- Role: the magnet that opens a spring-applied holding brake in a servo motor.
- Datum: the pole face; rearwards is positive, angles from the horizontal.
- Armature: steel ring, 36 to 99.5 mm diameter, 0.3 mm in front. The magnet pulls it in against 216 N of springs.
- Coil: ring 54.2 to 77.8 diameter, 11 long, 11.5 W, potted in place.
- Six springs, 6 mm outside, on an 89 circle at 0° and every 60°; 12.3 mm long when the brake is closed.
- Three M4 screws from the front, 89 circle, at 30, 150 and 270°, hold the brake's fixed plate.
- Housing: wall at 15.5 mm, centring pads on 100 mm diameter; three M4 from the rear, 40 circle, at 90, 210 and 330°.
- Lead tube, 5 mm, at radius 45.5, 90°.
- Shaft parts up to 23 mm diameter turn inside.
- 5,000 a year.

The body has to carry flux, so it is mild steel S235, turned from a sawn slice. Groove and pockets are milled, and thin zinc plating keeps rust off.

A groove of 54 to 78 mm, 11.5 mm deep, takes the coil and leaves an inner and an outer pole. The 4 mm floor behind it gives the flux 2π × 27 × 4 = 680 mm² at the inner pole.

The springs sit in the outer pole, in pockets 12 mm deep. With the 0.3 mm gap this makes their 12.3 mm. Each pocket leaves just over 2 mm of steel on both sides. The rear screws go into the inner pole, midway between bore and groove.

The outside is 99.85 mm, which slides between the pads, and the 26 mm bore clears the shaft parts by 1.5 mm. A slot 3 mm wide leads the coil's wires from the groove to the tube's seat, which is 4 mm deep.

CAD program (OpenSCAD, mm):

```openscad
// Brake magnet body. The electromagnet: two poles with the coil's groove between them.

$fn = 192;

LEAD_IN = 0.5;
BRAKE_D = 100;
BRAKE_BORE = 26;
BRAKE_L = 15.5;
BRAKE_PLAY = 0.15;
WINDING_ID = 54;
WINDING_OD = 78;
WINDING_L = 11.5;
BRAKE_PCD = 89;
BRAKE_FIX_PCD = 40;
BRAKE_SCREWS = [30, 150, 270];
SPRINGS = 6;
POCKET_D = 6.4;
POCKET_L = 12;
LEAD_WAY_W = 3;
LEAD_WAY_H = 9;
WINDOW_R = 45.5;
TUBE_D = 5;
TUBE_SEAT_D = 5.1;
TUBE_SEAT = 4;
SCREW_HOLE_D = 4;

eps = 0.01;

function polar(r, angle) = [r * cos(angle), r * sin(angle)];

SPACER_HOLES = [for (a = BRAKE_SCREWS) polar(BRAKE_PCD / 2, a)];
SPRING_HOLES = [for (k = [0 : SPRINGS - 1]) polar(BRAKE_PCD / 2, k * 360 / SPRINGS)];
BRAKE_HOLES = [for (a = BRAKE_SCREWS) polar(BRAKE_FIX_PCD / 2, a + 60)];

module ring(inside, outside) {
    difference() {
        circle(d = outside);
        circle(d = inside);
    }
}

// A hole that goes from the front face, z = 0, toward +Z.
module bore(d, depth) {
    translate([0, 0, -eps])
        cylinder(d = d, h = depth + eps);
}

// A ring with all four edges chamfered.
module sleeve(inside, outside, length, edge = 0.3) {
    a = inside / 2;
    b = outside / 2;
    rotate_extrude()
        polygon([
            [a + edge, 0], [b - edge, 0],
            [b, edge], [b, length - edge],
            [b - edge, length], [a + edge, length],
            [a, length - edge], [a, edge]
        ]);
}

difference() {
    sleeve(BRAKE_BORE, BRAKE_D - BRAKE_PLAY, BRAKE_L, LEAD_IN);

    // The coil's groove
    translate([0, 0, -eps])
        linear_extrude(WINDING_L + eps)
            ring(WINDING_ID, WINDING_OD);

    // The way of the leads, from the groove to the tube
    translate([0, 0, -eps])
        linear_extrude(LEAD_WAY_H + eps)
            hull()
                for (y = [WINDOW_R - 2 * TUBE_D, WINDOW_R])
                    translate([0, y])
                        circle(d = LEAD_WAY_W);

    translate([0, WINDOW_R, 0])
        bore(TUBE_SEAT_D, TUBE_SEAT);

    for (p = SPRING_HOLES)
        translate(p)
            bore(POCKET_D, POCKET_L);

    for (p = concat(SPACER_HOLES, BRAKE_HOLES))
        translate(p)
            bore(SCREW_HOLE_D, BRAKE_L + eps);
}
```
